- What it does: carries the driven end of a pool robot's rotating brush in the chassis.
- Datum: outer face of the chassis side wall, on the brush's axis.
- Chassis: a hole through two walls, 17.4 mm at the datum, narrowing to 17 mm at 18 mm inside. The inner wall's far face is 13 mm inside.
- Journal: acetal, 13 mm at the datum, narrowing to 12.6 mm at 18 mm inside; it turns at 108 rpm.
- Axial neighbours: the brush's end face, turning, 18 mm inside; a 16 mm collar on the journal, 2.3 mm outside.
- Load: up to 110 N sideways on gear teeth centred 11 mm outside the datum.
- Sandy, chlorinated water, no grease.
- Has to be replaceable by hand. Yearly need 60,000.

The gear load hangs outside the wall and tries to tilt the journal, so the bush should be long. It reaches 17.7 mm inward, through both chassis walls, and stops 0.3 mm short of the brush's end. There it also limits the brush's end play.

Acetal on acetal squeaks and wears, so against this journal I choose HDPE, which slides well when wet and doesn't swell. Outside and bore taper with the parts they meet. The fit is 0.08 mm tight in the chassis. The bore is moulded about 0.26 mm free on the journal, and the press closes it by about 0.08 mm; the 0.18 mm that is left is enough for fine grit to wash through.

So light a press might creep loose. A flange 2 mm thick and 22 mm across stops the bush from moving in, and the journal's collar, 0.3 mm away, stops it from coming out. It is injection moulded, with the parting line in the flange, away from both running and seating faces.

The model, in FreeCAD:

```python
"""Brush bush. Lightly pressed, and shut in by the pinion's collar; z = 0 on the chassis's side"""

import FreeCAD as App
import Part
from FreeCAD import Vector

BRUSH_X = 4.5
BRUSH_L = 139.5
FLANGE_T = 2
JOURNAL_D = 13
BRUSH_BUSH_D = 17
CHASSIS_X = 162


def half_section(corners):
    """A profile (r, z), to be revolved about z."""
    points = [Vector(r, 0, z) for r, z in corners]
    return Part.Face(Part.makePolygon(points + points[:1]))


end, outer, bore = BRUSH_X + BRUSH_L + 0.3 - CHASSIS_X, BRUSH_BUSH_D / 2 + 0.04, JOURNAL_D / 2 + 0.12
flange = [(bore + 0.5, FLANGE_T), (outer + 2.5, FLANGE_T), (outer + 2.5, 0), (outer + 0.19, 0)]
profile = half_section([*flange, (outer + 0.01, end + 0.6), (outer - 0.6, end), (bore - 0.19, end), (bore, FLANGE_T - 0.5)])
bush = Part.makeSolid(profile.revolve(Vector(0, 0, 0), Vector(0, 0, 1), 360))

result = bush
Part.show(result)
```
